Job: hold the window of an underwater lamp in its port, so that a fitter can take it out and change the glass.

Measured inward from the port's mouth, the port has an M16 x 1 thread down to 4 mm. The sapphire window, 14.8 mm across and 3 mm thick, lies from 3.5 to 6.5 mm on an O-ring. On top of it lies a PTFE washer, 13 mm inside, 14.8 outside and 0.5 thick. Nothing may stand out of the mouth, where it would catch rags.

Water pressure pushes the window onto its seat. Three things push it outward: the hull's own gas at up to 0.3 bar, about 5 N; the spring of the O-ring, a 1.5 mm cord in a groove 1.15 deep; and a soft pad behind the lamp, squeezed from 2 mm to 1.5. The lamp's lens is 10 mm across, so don't shade it. The port is in painted cast aluminium, in sewage. Four lamps a crawler make 240 a year.

The O-ring is squeezed by 23% and pushes with roughly 1.2 N per millimetre of its 36 mm, about 45 N. Gas and pad add a few newtons each, some 55 N in all. That is little for an M16 thread, so a thin threaded ring is enough. It is turned from 6061, which matches the aluminium port and so gives no galvanic pair with it. But bare aluminium galls on aluminium, and sewage in the thread corrodes it tight, so a bare ring may not come out when the glass is to be changed. This one is therefore anodised, 10 µm thick, and its thread gets waterproof grease at every fitting. About half of the layer grows outward, which adds 0.02 mm to the thread's pitch diameter. The thread is cut to 6g before that, and its allowance of 0.026 mm leaves room for it.

The ring is M16 x 1 outside and 3 mm long. That is three turns of thread, and it fills the space from washer to mouth, so it ends flush. Its 13 mm bore matches the washer and laps the glass by 0.9 mm all round, while the 10 mm lens stays clear straight ahead. A 0.3 mm chamfer breaks the bore's outer edge.

There is no room for a hexagon or a head. A slot 1.5 mm wide and 0.8 mm deep runs across the outer face instead, and makes two notches for a flat key. Under it 2.2 mm of the ring remain.

CAD program (CadQuery, mm):

```python
"""Lamp ring. Its z = 0 lies on the washer, 3 mm inside the port's mouth, and z runs outward."""

import cadquery as cq

PORT_D = 16
RING_T, RING_BORE, RING_SLOT = 3, 13, (1.5, 0.8)

window_ring = (
    cq.Workplane("XY")
    .circle(PORT_D / 2)  # M16 x 1, cut to 6g and then anodised
    .circle(RING_BORE / 2)
    .extrude(RING_T)
    .faces(">Z")
    .edges(cq.selectors.RadiusNthSelector(0))
    .chamfer(0.3)
)
window_ring = (
    window_ring.faces(">Z")
    .workplane(origin=(0, 0, RING_T))
    .rect(PORT_D + 2, RING_SLOT[0])  # slots for its key
    .cutBlind(-RING_SLOT[1])
)

result = window_ring
```
